- Holds two flat frame plates parallel inside a drone's body.
- Plates: aluminium, 3 mm thick, with 50 mm between their facing sides.
- Each plate has a 4.5 mm hole on the spacer's axis. An M4 x 10 button-head screw comes through each, from outside the pair.
- Load: the screws' own clamping, about 1.5 kN each at 1.2 N m.
- Either plate may be taken off while the other stays on.
- Free room: 10 mm round the axis.
- Dry, inside a sealed body, with vibration from four rotors.
- Needed: 2,400 a year.

The spacer sets the gap between the plates, so length matters most: 50 mm, with both ends faced square. I turn it from 8 mm 6061 bar, which is light and takes a thread well.

Each end has its own M4 thread, so one plate can come off without freeing the other. A long bolt through a plain tube would release both. The screw enters 10 - 3 = 7 mm, and the thread is 9 mm deep, so it never bottoms. The drill goes 2.1 mm further for the tap's lead.

Between the 8 mm outside and the plate's 4.5 mm hole, 34 mm² bears. Clamping at 1.5 kN gives 44 MPa there, well below the alloy's yield.

The part in CadQuery (millimetres):

```python
"""Frame spacer."""

import cadquery as cq

PITCH = {3: 0.5, 4: 0.7, 5: 0.8, 6: 1.0}
CLAMP_H = 25
PILLAR_TAP = 9
SPACER_D = 8


def tapped(body, face, d, depth):
    """A blind thread, drilled three pitches deeper."""
    return (
        body.faces(face)
        .workplane(origin=(0, 0, 0))
        .hole(d - PITCH[d], depth + 3 * PITCH[d])
        .faces(face)
        .workplane(origin=(0, 0, 0))
        .hole(d, depth)
    )


part = cq.Workplane("XY").circle(SPACER_D / 2).extrude(2 * CLAMP_H)
part = tapped(part, "<Z", 4, PILLAR_TAP)
part = tapped(part, ">Z", 4, PILLAR_TAP)

result = part
```
